Three planet pins in a robot joint's output carrier need support at their rear ends, where each brings 760 N at peak, and the plate that gives it passes 36 N·m into the carrier's three posts. From its seat on the posts, which are 43.5 mm across, the pins' 4.98 mm ends reach 2.3 mm rearwards at radius 15.75 mm from 0°; M2.5 screws enter the posts at radius 18 mm from 60°, and 2 mm spring pins stand out of them by 2.3 mm at radius 18.6 mm from 73.5°. A fixed wall lies 2.8 mm behind the seat in a recess 45 mm across, and another shaft's 16 mm hub turns in the middle and can tilt slightly. The joint is built 1,500 times a year.

Only 2.8 mm is free behind the posts, so the plate is a flat ring 2.4 mm thick, which leaves 0.4 mm to the fixed wall. Nothing may stand out of it. The screws are therefore countersunk, in 5.7 mm sinks that leave 1 mm of full hole below.

It is turned from 7075 to 43.5 mm, flush with the posts, and the pin holes are reamed to 5 mm. A pin end bears on about 1.8 mm of their length, so the pressure is 760 / (4.98 × 1.8) = 85 MPa, which this alloy stands without a bush.

Three spring pins take the torque, 36 / (3 × 0.0186) = 645 N each, because countersunk M2.5 screws shouldn't work in shear. The 20 mm bore leaves 2 mm round the hub, enough for it to tilt.

CAD program (CadQuery, mm):

```python
"""Second back plate. Z points toward the posts: the seat on them is at Z = 45, the rear face at Z = 42.6.

Angles run counterclockwise as seen from the posts' side.
"""

import cadquery as cq

SEAM = 0.2
CLEARANCE = {2: 2.4, 2.5: 2.9, 3: 3.4}
MODULE_2 = 0.7
SUN_2 = 15
PLANET_2 = 30
ORBIT_2 = MODULE_2 * (SUN_2 + PLANET_2) / 2
WASHER_T = 0.2
END_PLAY = 0.2
CAGE_2 = (6, 9, 10)
ROOM_2 = (45, 45 + CAGE_2[2] + 2 * WASHER_T + END_PLAY)
CARRIER_2_D = 43.5
POST_2_SCREW_R = 18
BACK_2_START, BACK_2_BORE = 42.6, 20
PIN_2_END_D = 5
KEY_2 = (2, 6)
KEY_2_R = 18.6
KEY_2_ANGLE = 73.5

SINK_D = 5.7  # for ISO 10642 M2.5

plate = (
    cq.Workplane("XY", origin=(0, 0, BACK_2_START))
    .circle(CARRIER_2_D / 2)
    .circle(BACK_2_BORE / 2)
    .extrude(ROOM_2[0] - BACK_2_START)
    .faces("|Z")
    .edges()
    .chamfer(SEAM)
)

# Pins and keys, from the seat
plate = (
    plate.faces(">Z")
    .workplane(origin=(0, 0, 0))
    .polarArray(ORBIT_2, 0, 360, 3)
    .cskHole(PIN_2_END_D, PIN_2_END_D + 2 * SEAM, 90)
)
plate = (
    plate.faces(">Z")
    .workplane(origin=(0, 0, 0))
    .polarArray(KEY_2_R, KEY_2_ANGLE, 360, 3)
    .hole(KEY_2[0])
)

# Countersunk post screws, from the rear face
plate = (
    plate.faces("<Z")
    .workplane(origin=(0, 0, 0))
    .polarArray(POST_2_SCREW_R, 60, 360, 3)
    .cskHole(CLEARANCE[2.5], SINK_D, 90)
)

result = plate
```
